Mirror-faced doors and drawer fronts on a sideboard have a brass-coloured edging. This piece runs along their top and bottom edges, eight to a cabinet, 1600 a year.

What it meets:
- A board core, 18 mm thick and 438.4 mm wide. The finished front is 440 mm wide.
- A mirror 436.4 mm wide, centred on the core, its face 22.2 mm in front of the core's back. Its edge lies 1 mm inside the edging and can shift by that much. Nothing hard may press on the glass.
- Upright edgings of the same section at both ends, meeting it at 90° with a closed corner.

The edging must hide the cut edge of the glass, protect it from knocks, and help to keep broken pieces in place. Hands and damp cloths touch it daily. Neighbouring fronts are 3 mm away.

A web over the core's edge and a lip over the glass do the whole job, so the section is a simple L that can be folded from strip without a tool of its own. I use 0.8 mm stainless steel, laser-cut and folded on a press brake, with a brass-coloured finish that stands up to damp cloths better than bare brass.

The web is 23.5 mm deep, which puts the lip's underside 0.5 mm in front of the glass. The lip is 4 mm high and covers the mirror by 2.2 mm; if the mirror sits 1 mm off, 1.2 mm of cover remains. The inside of the fold has a radius of one thickness, 0.8 mm.

Both ends are mitred at 45°, ground right through the fold, so that the rounded corners close as well as the flat lips. A 0.2 mm land blunts the point of each mitre. The web is bonded to the core.

CAD program (OpenSCAD, mm):

```openscad
// Trim rail.

$fn = 96;

FRONT_W = 440;
CORE_T = 18;
GLASS_T = 3;
FILM_T = 0.2;
TAPE_T = 1;
TRIM_T = 0.8;
TRIM_R = 0.8;
TRIM_LIP = 4;
TRIM_LAND = 0.2;  // the land blunts the mitre's point
LIP_PLAY = 0.5;  // keeps the steel off the glass
MIRROR_T = FILM_T + GLASS_T;
MIRROR_FACE = CORE_T + TAPE_T + MIRROR_T;  // from the core's back
FRONT_T = MIRROR_FACE + LIP_PLAY + TRIM_T;
length = FRONT_W;

// points of an arc about c, from angle a to angle b
function arc(c, r, a, b, n = $fn / 4) =
    [for (i = [0:n]) let (t = a + (b - a) * i / n) c + r * [cos(t), sin(t)]];

module strip() {
    bend = [FRONT_T - TRIM_R - TRIM_T, TRIM_R + TRIM_T];

    rotate([90, 0, 90])
        linear_extrude(length - 2 * TRIM_LAND, center = true)
            polygon(concat(
                [[0, 0]],
                arc(bend, TRIM_R + TRIM_T, -90, 0),
                [[FRONT_T, TRIM_LIP], [FRONT_T - TRIM_T, TRIM_LIP]],
                arc(bend, TRIM_R, 0, -90),
                [[0, TRIM_T]]
            ));
}

// 45 degree mitres at both ends
module mitres() {
    rotate([90, 0, 0])
        linear_extrude(4 * FRONT_T, center = true)
            polygon([[-length, -length / 2], [length, -length / 2], [0, length / 2]]);
}

intersection() {
    strip();
    mitres();
}
```
